Grease for a guide block that nobody can reach passes through this part, from a straight compression fitting to an elbow fitting, both for 4 mm tube and both bored 2 mm where the tube enters. The two fittings' axes cross at a right angle in one level plane; from the crossing, the tube's end in the straight fitting lies 115.5 mm along the travel, and its end in the elbow 67.5 mm across, each under an 8 mm long nut. Everything rides on the same carriage, so nothing flexes, but a left and a right side must be served, with 600 needed a year.

Since both fittings move together, a rigid tube will do and no hose is needed. Copper bends cold, and the fitting's olive grips it well. At 4 mm outside with a 1 mm wall, its bore is 2 mm, the same as the fittings'.

The tube has a single bend of 12 mm radius, three times its diameter. That leaves straight legs of 103.5 and 55.5 mm, far more than the nuts need to slide on and seat squarely. With one bend in one plane, the same piece turned over serves the other side, so there is only one part to make and stock.

The model, in build123d:

```python
"""Grease line. The origin is where its legs would meet; they run toward +y and -x."""

from build123d import *

RAIL_Y = 99
BLOCK_L = 58
RETURN_L = 10.5
WIPER_L = 2.5
BLOCK_END = BLOCK_L / 2 + RETURN_L + WIPER_L
NIPPLE_HEX_T = 3
ELBOW_W = 9
ELBOW_H = 12
UNION_NECK_L = 2
ELBOW_KNEE = ELBOW_H - ELBOW_W / 2
GREASE_BLOCK_DX = -180
LINE_D, LINE_WALL, LINE_R, LINE_Y = 4, 1, 12, 25
SQUARE = 20
LINE_X = -BLOCK_END - ELBOW_KNEE
LINE_ACROSS = RAIL_Y - ELBOW_W / 2 - UNION_NECK_L - LINE_Y
LINE_ALONG = LINE_X - (GREASE_BLOCK_DX + SQUARE / 2 + NIPPLE_HEX_T + UNION_NECK_L)

with BuildPart() as line:
    with BuildLine():
        FilletPolyline((0, LINE_ACROSS), (0, 0), (-LINE_ALONG, 0), radius=LINE_R)
    with BuildSketch(Plane.XZ.offset(-LINE_ACROSS)):
        Circle(LINE_D / 2)
        Circle(LINE_D / 2 - LINE_WALL, mode=Mode.SUBTRACT)
    sweep()

result = line.part
```
